The end cap of an 8 mm air cylinder is held in its bore by one removable piece.

1. The bore is 8.9 mm across, 9.1 mm at the mouth, with a groove 9.5 mm across and 0.6 mm wide just inside.
2. The cap's flange, 8.84 mm across, lies 0.1 mm deeper in the bore than the groove. A boss 7.7 mm across stands up through the middle and must stay free.
3. Air at 7 bar on an 8.4 mm seal pushes the cap outward: 55 mm² × 0.7 MPa = 39 N.
4. It goes in by hand, and comes out with nothing more than a needle when seals are changed.

Damp workshop air; 6,000 a year.

An open ring of 0.5 mm spring steel wire fits the 0.6 mm groove and needs no ears, for which there is no room beside the boss.

In the groove the ring is 9.5 mm outside and 8.5 mm inside, and so it is drawn. It is coiled wider, to 9.64 mm outside when free, so that it presses into the groove. The groove is 0.3 mm deep, so it holds the wire past its middle, and the flange bears on the part that stands inside the bore. The 39 N are shared by 25 mm of wire.

It covers 320° in the groove and 315° when free. The free gap of 45° is 3.5 mm wide, and squeezing the ring from 9.64 to 8.9 mm closes it by only 2.3 mm, so it passes the bore.

Both ends are ground to a 30° bevel on the outside. A needle slides in behind either end and lifts it out of the groove. The wire is coiled, ground, tumbled and coated against rust.

The part in build123d (millimetres):

```python
"""Clip, as it lies in its groove. An open ring with its gap toward +y; both ends are bevelled on the outside."""

from build123d import *

CLIP_WIRE = 0.5
CLIP_ARC = 320
CLIP_GROOVE_D = 9.5
CLIP_BEVEL, CLIP_LAND = 30, 0.05  # a needle gets behind either end and lifts it out of the groove
CLIP_R = (CLIP_GROOVE_D - CLIP_WIRE) / 2
CLIP_HALF_GAP = (360 - CLIP_ARC) / 2
CLIP_START = Vector(0, 1).rotate(Axis.Z, CLIP_HALF_GAP)  # from the centre toward the left end
CLIP_TIP = CLIP_START * (CLIP_R - CLIP_WIRE / 2 + CLIP_LAND)

bevel_end = CLIP_TIP + Vector(-3 * CLIP_WIRE, 0).rotate(Axis.Z, CLIP_HALF_GAP - CLIP_BEVEL)
with BuildPart() as clip:
    with BuildSketch(Plane.YZ.rotated((0, 0, CLIP_HALF_GAP))):
        with Locations((CLIP_R, 0)):
            Circle(CLIP_WIRE / 2)
    revolve(axis=Axis.Z, revolution_arc=CLIP_ARC)
    with BuildSketch():
        Polygon(2 * CLIP_TIP - bevel_end, CLIP_START * CLIP_GROOVE_D, bevel_end, align=None)
        mirror(about=Plane.YZ)
    extrude(amount=CLIP_WIRE, both=True, mode=Mode.SUBTRACT)

result = clip.part
```
